- The rotating end of an outrunner motor: it joins shaft, magnet can and two folding blades.
- Datum: the shaft flange's face, 41 mm across, with a 14 mm pilot and four M5 threads on a 31 mm circle.
- Can: a steel ring 112 mm outside and 108 inside, its upper edge 6 mm below the datum. Magnets line it up to 9 mm below.
- The fixed winding reaches to 6 mm below the datum, out to 49 mm radius.
- Blades: pivots 34 mm either side of the axis, on 12 mm bolts with hexagon heads, 15 mm across flats and 4 high, put in from below. Their 24 mm washers lie 9 mm above the datum.
- Each blade pulls 7.9 kN at 2,400 rpm; a tie above the blades takes half. Torque peaks at 30 N m.
- Cooling air enters the motor at its far end and must leave here.
- Rain and dust.
- 16,000 a year.

At 16,000 a year a die-cast A380 disc is right, turned only at the can's seat and the shaft's pilot.

The deck is 3 mm thick, with a boss at each pivot. The reamed 12 mm hole bears over 10 mm, so half a blade's pull is 3,950 N on 120 mm², or 33 MPa. The bolt heads sink into hexagonal pockets, which stops them turning. The bosses end 1 mm short of the winding. A 5 mm recess in the hub keeps the M5 heads flush, clear of the blades.

The skirt has 24 slots, 8 mm wide. Above the can 5 mm of each stays open, about 890 mm² in all, and the spinning slots throw the air out.

Between them the can is bonded on a 3 mm spigot of about 400 mm². 30 N m are 556 N there, or 1.4 MPa. The gate is trimmed to a flat on the rim, with another opposite for balance.

CAD program (build123d, mm):

```python
"""Motor bell. Closed deck over a slotted skirt that pumps the cooling air; two bosses take the blade bolts.
z = 0 is the motor's mounting face; the datum, the shaft flange's face, is at z = 59."""

import math
from typing import NamedTuple
from build123d import *

X = Vector(1, 0, 0)
Z = Vector(0, 0, 1)
SIDES = (1, -1)
CLEAR = {3: 3.4, 4: 4.5, 5: 5.5, 6: 6.6, 8: 9.0}


def sin(angle):
    return math.sin(math.radians(angle))


def cos(angle):
    return math.cos(math.radians(angle))


def tan(angle):
    return math.tan(math.radians(angle))


def polar(radius, angle, z=0.0):
    return Vector(radius * cos(angle), radius * sin(angle), z)


class Drilled(NamedTuple):
    """A machined hole. tap: its metric thread, thread: that thread's depth; ream: reamed to its finished size; flat: cut by a flat-bottomed drill."""
    at: Vector
    way: Vector
    d: float
    depth: float
    tap: int = 0
    thread: float = 0
    ream: bool = False
    flat: bool = False


def cleared(at, way, size, depth):
    return Drilled(Vector(at), way, CLEAR[size], depth)


def reamed(at, way, d, depth):
    return Drilled(Vector(at), way, d, depth, ream=True)


CAN_D, CAN_BORE, CAN_Z = 112, 108, (10, 53)
STATOR_Z = (10, 50)
SHAFT_FLANGE_Z = (52, 59)
SHAFT_PILOT = 14
BELL_SCREWS = [polar(15.5, 45 + 90 * k) for k in range(4)]
BELL_D, BELL_RIM, BELL_HUB, BELL_DECK, BELL_SKIRT, BELL_SLOTS, BELL_SLOT_W, GATE_FLAT = 120, 58, 63, 68, STATOR_Z[1], 24, 8, 0.2
BLADE_PIVOT = 34
BOLT_D = 12
BOLT_HEAD = (15, 4)
BOLT_BOSS = 22
BOLT_SEAT = 58


def outline(points, radius=0.0):
    """A polygon, its corners rounded."""
    points = [tuple(p)[:2] for p in points]
    if sum(a[0] * b[1] - a[1] * b[0] for a, b in zip(points, points[1:] + points[:1])) < 0:
        points.reverse()
    with BuildSketch() as sketch:
        Polygon(*points, align=None)
        if radius:
            fillet(sketch.vertices(), radius)
    return sketch.sketch


def oblong(x0, x1, y0, y1, radius=0.0):
    return outline([(x0, y0), (x1, y0), (x1, y1), (x0, y1)], radius)


def hexagon(flats):
    with BuildSketch() as sketch:
        RegularPolygon(flats / 2, 6, major_radius=False)
    return sketch.sketch


def pad(sketch, planes, height, draft=0.0, mode=Mode.ADD):
    """Extrudes a sketch from a plane or a pattern of planes, along the normal or (height < 0) against it; it narrows by the draft."""
    faces = [face if face.normal_at().Z > 0 else -face for face in sketch.faces()]
    solids = [Solid.extrude_taper(face, Z * abs(height), draft) if draft else Solid.extrude(face, Z * abs(height)) for face in faces]
    solids = [solid.mirror(Plane.XY) if height < 0 else solid for solid in solids]
    add([plane.location * solid for plane in (planes if isinstance(planes, list) else [planes]) for solid in solids], mode=mode)


def round_body(profile, at, way):
    face = Face(Wire.make_polygon([(r, 0, z) for r, z in profile]))
    return Plane(at, z_dir=way).location * Solid.revolve(face, 360, Axis.Z)


def turned(profile, at=(0, 0, 0), way=Z, mode=Mode.ADD):
    """Revolves a profile of (radius, height) about an axis, at one place or at a list of places."""
    add([round_body(profile, p, way) for p in (at if isinstance(at, list) else [at])], mode=mode)


def boss(at, way, d, height, draft=0.0, mode=Mode.ADD):
    turned([(0, 0), (d / 2, 0), (d / 2 - height * tan(draft), height), (0, height)], at, way, mode)


def core(at, way, d, depth, draft=0.0):
    boss(at, way, d, depth, draft, Mode.SUBTRACT)


def ring(bore, d, z0, z1, mode=Mode.ADD):
    turned([(bore / 2, z0), (d / 2, z0), (d / 2, z1), (bore / 2, z1)], mode=mode)


def drill(holes):
    tools = []
    for h in holes:
        thread = [(h.tap / 2, 0), (h.tap / 2, h.thread), (h.d / 2, h.thread)] if h.tap else [(h.d / 2, 0)]
        tools.append(round_body([(0, 0), *thread, (h.d / 2, h.depth), (0, h.depth + (0 if h.flat else 0.3 * h.d))], h.at, h.way))
    add(tools, mode=Mode.SUBTRACT)


def level(z=0.0, turn=0.0):
    return Plane((0, 0, z), x_dir=polar(1, turn), z_dir=Z)


def around(count, z=0.0, first=0.0):
    return [level(z, first + 360 / count * k) for k in range(count)]


PIVOTS = [X * s * BLADE_PIVOT for s in SIDES]
BELL_HOLES = [*(cleared(p + Z * BELL_HUB, -Z, 5, 5) for p in BELL_SCREWS), *(reamed(p + Z * BELL_DECK, -Z, BOLT_D, BELL_DECK - BOLT_SEAT + 2) for p in PIVOTS)]
blank = False

r, pilot, hub, skirt = BELL_D / 2, SHAFT_PILOT / 2, SHAFT_FLANGE_Z[1], CAN_BORE / 2 - 1.5
with BuildPart() as bell:
    turned([(pilot - 0.6, hub), (24, hub), (27.5, BELL_DECK - 3), (48, BELL_DECK - 3), (skirt - 0.7, 62.5), (skirt, BELL_SKIRT), (CAN_BORE / 2 + 0.5, BELL_SKIRT), (CAN_BORE / 2 + 0.6, CAN_Z[1] - 0.4), (CAN_D / 2 - 0.3, CAN_Z[1] - 0.4),
            (CAN_D / 2, BELL_RIM), (r, BELL_RIM), (r, BELL_RIM + 2.9), (49, BELL_DECK), (24, BELL_DECK), (21.5, BELL_HUB), (pilot - 0.4, BELL_HUB)])
    pad(oblong(50, r - 2, -BELL_SLOT_W / 2, BELL_SLOT_W / 2), around(BELL_SLOTS, BELL_SKIRT), BELL_RIM - BELL_SKIRT, 3, Mode.SUBTRACT)
    pad(oblong(r - GATE_FLAT, r + 1, -8, 8), around(2, BELL_RIM - 1), 5, mode=Mode.SUBTRACT)  # a flat where the gate is trimmed, and one opposite for balance
    boss([p + Z * (BELL_DECK - 1) for p in PIVOTS], -Z, BOLT_BOSS + 0.8, BELL_DECK - 1 - BOLT_SEAT + BOLT_HEAD[1], 1.5)
    pad(hexagon(BOLT_HEAD[0] + 0.45), [Plane(p + Z * (BOLT_SEAT - BOLT_HEAD[1])) for p in PIVOTS], BOLT_HEAD[1], 1.5, Mode.SUBTRACT)
    core([p + Z * BELL_DECK for p in PIVOTS], -Z, BOLT_D - 0.7, BELL_DECK - BOLT_SEAT, 1.5)
    if not blank:
        ring(CAN_BORE - 0.06, CAN_D + 2, BELL_SKIRT, CAN_Z[1], Mode.SUBTRACT)
        core((0, 0, hub), Z, SHAFT_PILOT, BELL_HUB - hub)
        drill(BELL_HOLES)

result = bell.part
```
